Four uprights, 480 a year, hold the equipment deck of a benchtop animal exposure chamber above its base pan and carry a second loaded unit: 650 N plus about 100 N of deck gear, which may rest on two diagonal posts. Measured from the top of the steel base's floor and the inner face of its upturned rim, the rim is 21.5 mm high with a 1.5 mm fold radius at its foot, the deck's underside lies at 427.5 mm, and an M5 screw comes down through the deck 22 mm inboard. The deck's stiff side rim stands over the base's rim, so the load arrives there, and up to 390 mm high the chamber wall leaves only 13 mm of room inboard.

The load is small: half of 750 N on about 90 mm² of section is 4 MPa. What matters is fitting a stiff upright into 13 mm, so I fold a channel from 1.5 mm steel, 40 mm wide with 12 mm legs. Steel lets it be spot-welded to the base and coated with it.

The foot starts 1.5 mm above the floor to clear the rim's fold, which leaves 20 mm of overlap with the rim for the welds. At the top the web folds inward to a tab 34 mm long and 30 mm wide, flat against the deck. Its 6.4 mm hole, 22 mm from the web, takes a clinched M5 nut, so the deck is screwed down from above. The deck's rim loads the tab close to its fold, so the thin tab is hardly bent. The channel's legs stop 4.5 mm below the top, which leaves the tab free to fold.

The part in build123d (millimetres):

```python
"""Post. z = 0 is its foot, 1.5 above the base's floor; x = 0 is the inner face of the base's rim, and x points inboard."""

from build123d import *

X, Y, Z = Vector(1, 0, 0), Vector(0, 1, 0), Vector(0, 0, 1)
T = 1.5  # steel and aluminium sheet
BEND = 1.5  # inside radius of folds
CORNER = BEND + T + 0.5  # a flange stops this short of a box corner
PIERCE = 2 * T + 0.5  # reach of a hole to either side of its seat
CLINCH = {4: (5.4, 7.9), 5: (6.4, 8.7)}  # shank and body of self-clinching nuts
WIDTH, HEIGHT = 820, 570
FOOT_H = 20
FRONT, REAR = -210, 300  # outer faces of the front plate and the rear covers
FRAME_W = WIDTH - 2 * T
FRAME_Y = (FRONT + REAR) / 2
MID = 245  # height of the middle of door and chamber
ROWS = (MID - 214, MID + 214)  # heights of the panel screws
HOUSING_Z = 470.5  # lower edge of the top housing
SPACER_H = 20
DECK_Z = HOUSING_Z - SPACER_H  # top face of the equipment deck
POST_W, POST_LEG, POST_TAB, POST_TAB_W = 40, 12, 34, 30
POST_Z, POST_X, POSTS_Y = FOOT_H + BEND + T, 385, (FRAME_Y - 215, FRAME_Y + 215)
ANCHOR_X, ANCHOR_Y = 190, 270  # anti-tip brackets are screwed down here, to the bench or to the unit below
PIVOT_X, PIVOT_Y = -398, -231
HINGE_T = 6
HINGE_HOLES = ((10, 38), (32, 38), (21, 105), (-POST_X - PIVOT_X, POSTS_Y[0] - PIVOT_Y))  # from the pivot


def seat(point, out, along=None):
    """A place on a face, with z pointing out of the work."""
    return Location(Plane(point, along or (Y if abs(out.X) > 0.5 else X), out))


def raised(places, height):
    return [at * Pos(0, 0, height) for at in places]


def behind(places, depth):
    """The same places on the far side of the work, facing the other way."""
    return [at * Location((0, 0, -depth), (180, 0, 0)) for at in places]


def within(home, *lists):
    """Places as the piece that stands at home has them."""
    return [home.inverse() * at for places in lists for at in places]


POSTS = [seat((s * (FRAME_W / 2 - T), y, POST_Z), Z, -s * X) for s in (-1, 1) for y in POSTS_Y]
POST_SEATS = [Pos(s * POST_X, y, DECK_Z) for s in (-1, 1) for y in POSTS_Y]
HINGE_WASHERS = [[seat((PIVOT_X + x, PIVOT_Y + y, z), way) for x, y in HINGE_HOLES] for z, way in ((FOOT_H - HINGE_T, -Z), (HOUSING_Z + HINGE_T, Z))]
HINGE_SEATS = [raised(HINGE_WASHERS[0], -HINGE_T), raised(HINGE_WASHERS[1], -HINGE_T - SPACER_H)]
ANCHOR_SEATS = [seat((s * ANCHOR_X, REAR, ROWS[0]), Y) for s in (-1, 1)]
STACK_SEATS = [Pos(s * ANCHOR_X, ANCHOR_Y, HEIGHT) for s in (-1, 1)]  # these screws take the brackets of a stacked unit
NUTS_M5 = {"Base pan-1": behind(HINGE_SEATS[0], T) + behind(ANCHOR_SEATS, 2 * T), "Deck-1": behind(HINGE_SEATS[1][:-1], T), "Top housing-1": behind(STACK_SEATS, T),
           **{f"Post-{k + 1}": behind([at], 2 * T) for k, at in enumerate(POST_SEATS)}}


def folded(corners, t=T, r=BEND):
    """Section of a folded sheet. The corners lie on one face, with the metal to their left."""
    points = [Vector(*p) for p in corners]
    lefts = [Z.cross(b - a).normalized() for a, b in zip(points, points[1:])]
    pairs = list(zip(lefts[:1] + lefts, lefts + lefts[-1:]))
    others = [p + (a + b) * t / (1 + a.dot(b)) for p, (a, b) in zip(points, pairs)]
    with BuildSketch() as section:
        Polygon(*[(p.X, p.Y) for p in points + others[::-1]], align=None)
        for near, far, (a, b) in list(zip(points, others, pairs))[1:-1]:
            inner, outer = (far, near) if a.cross(b).Z > 0 else (near, far)
            fillet(section.vertices().sort_by_distance(inner)[0], r)
            fillet(section.vertices().sort_by_distance(outer)[0], r + t)
    return section.sketch


height = DECK_Z - T - POST_Z
with BuildPart() as post:
    with BuildSketch():
        add(folded([(POST_LEG, POST_W / 2), (0, POST_W / 2), (0, -POST_W / 2), (POST_LEG, -POST_W / 2)]))
    extrude(amount=height - CORNER - 1)
    with BuildSketch(Plane.XZ):
        add(folded([(POST_TAB, height), (0, height), (0, 0)]))
    extrude(amount=POST_TAB_W / 2, both=True)
    with Locations(*within(POSTS[0], NUTS_M5["Post-1"])):
        Hole(CLINCH[5][0] / 2, PIERCE)

result = post.part
```
